- Closes the bay of a lithium pouch cell in a toy car, beneath its circuit board.
- Datum: centre of the bay, on the top face of the base around it.
- A rim 1 mm high stands round the bay, 23.4 mm (x) by 39.4 mm (y) outside.
- The cell's top is at 0.5 mm, and it needs at least 0.5 mm more to swell. Its pouch ends at y = -14 mm; from there to y = -18 mm lies its protection board, whose top is at -1.2 mm.
- The board's underside is at 4.5 mm. Sharp solder tails, all between x = -6.2 and -0.5 mm, reach down to 3.1 mm and must not get at the cell.
- A socket under the board starts at x = 13.1 mm. The leads, 3 mm wide side by side, run round the bay's corner to it, with their middle at x = 13.1, y = -21.4 mm.
- Two 1.4 mm leads come out of the bay at x = -4, at its -y end.
- A child must not be able to open it while the board is screwed down.
- 10,000 a year.

Only 2.6 mm lie between the cell and the solder tails, so the lid has to be thin, with no room for screws of its own. It is ABS with a 1 mm top, and a two-part mould makes it without slides.

Its skirt drops over the rim with 0.1 mm of play all round, which stops it from sliding. The ceiling is at 1.1 mm, so the cell has 0.6 mm to swell. The top is at 2.1 mm, 1 mm below the tails. Outside it measures 25.6 x 41.6 mm, which clears the socket by 0.3 mm.

The board itself keeps the lid shut. Four pegs, 1.6 mm thick at the foot, rise to 4.45 mm and end 0.05 mm under the board. The lid can't lift off the 1 mm rim until the board's screws are out. A notch 3.4 mm wide in the -y edge lets both leads out side by side. It cuts through the top as far as y = -16.1 mm, below some of the tails, but the pouch ends 2.1 mm short of it. The leads have no cover there and must lie flat on the base, 1.7 mm below the tails.

The part in CadQuery (millimetres):

```python
"""Cell lid. Fits over the bay's rim. Its pegs reach up to the board, so that it opens only once the board is unscrewed."""

import cadquery as cq

PITCH = 8
BEAM_H = 7.8
CBORE_DEEP = 0.8
CATCH = BEAM_H / 2 - CBORE_DEEP  # from a beam's middle to the counterbore's floor, where a pin's lip catches
DRAFT = 1
FRAME_X = 2 * PITCH
FRAME_Y = 3 * PITCH
RELIEF_W = 1.1  # room for a pin's lip behind a hole
BAY_WALL = 1.2
BAY_R = 0.5
BAY_RIM = 1
BAY_W, BAY_L = (2 * (reach - CATCH - RELIEF_W - BAY_WALL) for reach in (FRAME_X, FRAME_Y))
LID_T, LID_PLAY, LID_PEG = 1, 0.1, 1.6
LID_PEGS = [(x, y) for x in (9, -9) for y in (19.4, -19.4)]
LEAD_NOTCH_X, LEAD_NOTCH_W, LEAD_NOTCH_L = -4, 3.4, 5
STANDOFF_H = 4.5


def bay_outline(grow=0):
    return cq.Sketch().rect(BAY_W + 2 * grow, BAY_L + 2 * grow).vertices().fillet(BAY_R + grow)


def lead_notch():
    """The room where the cell's leads leave the bay, from the base's top face up."""
    outline = cq.Sketch().rect(LEAD_NOTCH_W, LEAD_NOTCH_L).vertices().fillet(0.5)
    return (
        cq.Workplane("XY", origin=(LEAD_NOTCH_X, -BAY_L / 2, 0))
        .placeSketch(outline)
        .extrude(STANDOFF_H, taper=-DRAFT)
    )


inside = BAY_RIM + LID_PLAY
cavity = cq.Workplane("XY").placeSketch(bay_outline(BAY_WALL)).extrude(inside, taper=DRAFT)
peg = cq.Solid.makeCone(LID_PEG / 2, LID_PEG / 2 - 0.1, STANDOFF_H - inside - LID_T - LID_PLAY / 2)
pegs = (
    cq.Workplane("XY", origin=(0, 0, inside + LID_T))
    .pushPoints(LID_PEGS)
    .eachpoint(lambda loc: peg.moved(loc))
)
lid = (
    cq.Workplane("XY")
    .placeSketch(bay_outline(BAY_WALL + LID_T))
    .extrude(inside + LID_T, taper=DRAFT)
    .cut(cavity)
    .union(pegs)
    .cut(lead_notch())
)

result = lid
```
